Needed 360 times a year, this upright stands between the two horizontal hoops of a stainless wire basket for oily machined parts, three on each long side at 225 mm spacing. The hoops are 8 mm round wire, one directly above the other, with 255 mm clear between them. When the basket is hoisted with 1,000 N of parts, each upright may pass about 170 N from hoop to hoop, and it must also keep the hoops from shifting lengthwise against each other.

A single straight wire would carry 170 N easily, but it would resist a lengthwise shift only by bending. I bend the wire to a narrow inverted V instead, so that its two legs brace each other.

Each leg leans 7°. The feet stand 88 mm apart on the lower hoop, and the crown touches the upper one, which makes three weld points from one piece. With 225 mm between uprights, there is ample room between neighbouring feet.

The wire is 304 and 8 mm thick, like the hoops, so it stands coolant and the resistance welds heat both sides evenly. The load is no issue. 85 N per leg on 50 mm² is under 2 MPa. The crown is stressed more, because each leg pulls about 13 mm to the side of the weld and bends it: 85 N × 13 mm is about 1,100 N mm, which on a section modulus of 50 mm³ gives about 22 MPa. 304 yields at about 200 MPa. The crown has a 15 mm centre-line radius. The ends are cut square, so each foot first touches the hoop at one edge, and the weld sinks it in.

The part in build123d (millimetres):

```python
"""Basket strut."""

from math import acos, radians, sin, tan
from build123d import *

RING_D = 8
RING_RISE = 263
STRUT_R = 15


def rounded_path(points, radii, closed=False):
    """Lines and tangent arcs along a row of points."""
    ends, arcs, count = [], [], len(points)
    for k, (p, r) in enumerate(zip(points, radii)):
        if not r:
            ends.append((p, p))
            continue
        back, on = (points[k - 1] - p).normalized(), (points[(k + 1) % count] - p).normalized()
        half = acos(back.dot(on)) / 2
        ends.append((p + back * (r / tan(half)), p + on * (r / tan(half))))
        arcs.append(Edge.make_three_point_arc(ends[-1][0], p + (back + on).normalized() * (r / sin(half) - r), ends[-1][1]))
    runs = [(a[1], b[0]) for a, b in zip(ends, ends[1:] + ends[:closed])]
    return Wire.combine(arcs + [Edge.make_line(a, b) for a, b in runs if (b - a).length > 1e-6])[0]


def wire(points, d, r):
    """Sweeps a round wire along a row of points with bends of radius r."""
    points = [Vector(*p) for p in points]
    with BuildSketch(Plane(points[0], z_dir=points[1] - points[0])) as section:
        Circle(d / 2)
    sweep(section.sketch, rounded_path(points, [0] + [r] * (len(points) - 2) + [0]))


STRUT_H = RING_RISE - RING_D  # between the rings
STRUT_LEAN = radians(7)
STRUT_TIP = STRUT_H - RING_D / 2 - STRUT_R + STRUT_R / sin(STRUT_LEAN)
STRUT_LIFT = RING_D / 2 * sin(STRUT_LEAN)
STRUT_PATH = [(-(STRUT_TIP - STRUT_LIFT) * tan(STRUT_LEAN), 0, STRUT_LIFT), (0, 0, STRUT_TIP), ((STRUT_TIP - STRUT_LIFT) * tan(STRUT_LEAN), 0, STRUT_LIFT)]

with BuildPart() as part:
    wire(STRUT_PATH, RING_D, STRUT_R)

result = part.part
```
